Each wheel bearing of a 20 t rail cart sits in a housing that bears on two faces of the welded chassis, at right angles. Design the piece that forms one such face.

- Distances are from the bearing's axis.
- The housing has a tongue 60 mm wide. Its end lies 114 mm from the axis, and the shoulders beside it lie at 105 mm.
- Shims as wide as the tongue go under it, 2 mm nominal and 0 to 4 mm in use.
- Behind the piece is the edge of a 25 mm web, at 133 mm, which on upright pieces gives way to a 20 mm plate near the bolt. Either has a pocket there for the bolt's nut, which bears on the piece's back.
- An M20 bolt holds the housing, 140 mm along the face from the axis.
- The matching face at right angles begins 108 mm to the other side of the axis.
- The housing presses with up to 64 kN and slides in from the bolt's end.
- The chassis cannot be machined after welding.
- 960 a year.

Because nothing can be cut after welding, the piece brings its finished groove with it and the shims take up the weld's distortion. It is sawn from 100 × 25 mm flat bar in S235, then milled and drilled.

The groove is 62 mm wide, 1 mm wider than the tongue on each side, and 8 mm deep. That puts its floor at 116 mm for the nominal shim and its lips at 108 mm, 3 mm clear of the housing's shoulders. Under the groove 17 mm of steel remains. Spread over the 60 mm tongue and some 260 mm of shim, 64 kN presses with only 4 MPa.

At the open end the groove flares by 4 mm a side over 15 mm, and its lips are chamfered, so that a heavy wheel set finds its way in. The 22 mm bolt hole lies 248 mm from the inner end. The bar overhangs the web by 37.5 mm on each side, which leaves room for the welds.

The part in OpenSCAD (millimetres):

```openscad
/*
Seat. A flat with a groove in which a housing's tongue lies on its shim. It is milled before welding, as no mill takes the chassis.
x runs from the inner end toward the bolt, and the lips lie on z = 0; the bearing's axis is at x = 108, z = 108.
*/

$fn = 96;

CLEAR_M20 = 22;  // clearance hole for an M20 screw
HOUSING_FACE = 114;
LEG_BOLT = 140;
TONGUE_W = 60;
SHIM_T = 2;
SEAT_W = 100;
SEAT_T = 25;
SEAT_L = 278;
GROOVE_W = TONGUE_W + 2;
GROOVE_H = 8;
// lead the tongue in at the open end and at the lips
GROOVE_FLARE = [15, 4];
GROOVE_CHAMFER = 1.5;
SEAT_LIP = HOUSING_FACE + SHIM_T - GROOVE_H;
SEAT_HOLE_X = SEAT_LIP + LEG_BOLT;

eps = 0.01;

module groove_straight() {
    translate([-eps, -GROOVE_W / 2])
        square([SEAT_L + 2 * eps, GROOVE_W]);
}

// The flare runs on past the open end at the same slope.
module groove_flare() {
    x = SEAT_L - GROOVE_FLARE[0];
    y = GROOVE_W / 2;
    end = [x, y] + 2 * GROOVE_FLARE;
    polygon([[x, -y], [end[0], -end[1]], end, [x, y]]);
}

// Cuts a convex outline to the groove's depth and chamfers its lips.
module mill_groove() {
    translate([0, 0, -GROOVE_H])
        linear_extrude(GROOVE_H + eps)
            children();
    hull() {
        translate([0, 0, -GROOVE_CHAMFER])
            linear_extrude(eps)
                children();
        translate([0, 0, eps])
            linear_extrude(eps)
                offset(delta = GROOVE_CHAMFER + eps)
                    children();
    }
}

module seat() {
    difference() {
        translate([0, -SEAT_W / 2, -SEAT_T])
            cube([SEAT_L, SEAT_W, SEAT_T]);
        mill_groove() groove_straight();
        mill_groove() groove_flare();
        translate([SEAT_HOLE_X, 0, -SEAT_T - eps])
            cylinder(h = SEAT_T + 2 * eps, d = CLEAR_M20);
    }
}

seat();
```
